- The bottom of a small desk litter bin. It also holds the four walls square at the foot.
- Datum: the middle of the box in plan, with z = 0 at the desk.
- Walls: inner faces at x = ±45 mm and y = ±40 mm, all cut from 3 mm MDF.
- Each wall has one slot, centred on those axes, 40.3 mm long and 3.15 mm high, its middle at z = 4.5 mm. Nothing may stand out past the walls' outer faces.
- Load: 5 N of dry litter, anywhere on it.
- The end walls are pushed on first, then the side walls; all must come off again by hand.
- Dry classroom use. 1,000 a year, with no money for tooling.

The slots ask for a 3 mm plate, and the walls are already 3 mm MDF, so the floor is laser-cut from the same sheet without tooling.

The plate is 90 x 80 mm and fills the space between the walls. A tab 40 mm wide and 3 mm long on each edge enters its slot and ends flush with the wall's outer face. It has 0.3 mm of play along the slot and 0.15 mm across it. The tabs' corners are cut back 0.4 mm so that they find the slots when a wall is pushed on.

Strength is no issue. If only a 40 mm strip across the 80 mm span carried the 5 N at its middle, the stress would be 5 x 80 / 4 / 60 mm³ = 1.7 MPa, against about 20 MPa for MDF.

The part in build123d (millimetres):

```python
"""Floor. The origin is the middle of its underside, which sits 3 mm above the desk."""

from build123d import *

SHEET = 3  # measured for each batch of MDF (2.8 to 3.2): the walls' slots follow it, and the laser's kerf offset stays as it is
LEAD_IN = 0.4  # eases the corners of the tabs into their slots
INSIDE_W = 90
INSIDE_D = 80
INNER_X = INSIDE_W / 2
FLOOR_TAB = 40

with BuildPart() as floor:
    with BuildSketch() as plan:
        Rectangle(INSIDE_W, INSIDE_D)
        Rectangle(INSIDE_W + 2 * SHEET, FLOOR_TAB)
        Rectangle(FLOOR_TAB, INSIDE_D + 2 * SHEET)
        chamfer([v for v in plan.vertices() if abs(v.X) > INNER_X + 1 or abs(v.Y) > INSIDE_D / 2 + 1], LEAD_IN)
    extrude(amount=SHEET)

result = floor.part
```
